A robot carries its drilling spindle in a bracket: a back plate on the tool flange, and a thick seat that holds the spindle at a 26° lean, both of 6061 aluminium. Design the side piece that joins the two.

Datum is the flange's centre, x forward, z up, in mm. The back plate's front face is at x = 15, from z = −58 to 122. In side view the seat's rear face runs from (41, −39) to (61, 2); from there its top face slopes forward and down through (140, −36). Plate and seat are 160 wide, and the flange screws between the sides need a clear 130.

The 19 kg spindle can load the bracket with 1,000 N, shared by two sides. A post with an M8 stud, for the spindle's cable, stands on one outer face at (50, 48). 2,000 a year.

Two upright side plates join the back plate and the seat and leave the middle open for a driver. At 10 mm thick each, set flush with the 160 mm width, they leave 140 mm between them.

They are laser-cut from 6061-T6, which welds to the rest of the bracket. Each touches the back plate over 162 mm, from z = −46 to 116, and so keeps short of the plate's ends for the weld. On the seat it follows the 46 mm rear face and 88 mm of the sloping top. From there a straight free edge runs up towards the plate's upper end.

With 500 N about 100 mm out, bending at the back plate is only 50,000 / (10 × 162² / 6) ≈ 1 MPa, so the deep shape serves stiffness. An M8 thread at (50, 48) takes the cable post. Both plates have it, so one part serves both sides.

CAD program (CadQuery, mm):

```python
"""Bracket gusset, drawn flat: the origin is the flange's centre, forward is -x and up is +y."""

import cadquery as cq

SPINDLE = cq.Location((-113, 0, -74), (0, 1, 0), -26)
SEAT_T = 46
SEAT_TAIL = 80
BRACKET_T, BRACKET_Z, GUSSET_T = 15, (-58, 122), 10
BRACKET_POST = (-50, 48)  # place of the post for the spindle's cable
POST_D = 8

on_seat = [(SPINDLE * cq.Location((x, 0, z))).toTuple()[0] for x, z in ((SEAT_TAIL, 0), (SEAT_TAIL, SEAT_T), (-8, SEAT_T))]

result = (
    cq.Workplane("XY")
    .polyline([
        (-BRACKET_T, BRACKET_Z[1] - 6),
        (-BRACKET_T, BRACKET_Z[0] + 12),
        *[(x, z) for x, _, z in on_seat],
        (-BRACKET_T - 14, BRACKET_Z[1] - 2),
    ])
    .close()
    .pushPoints([BRACKET_POST])
    .circle(POST_D / 2)
    .extrude(GUSSET_T)
)
```
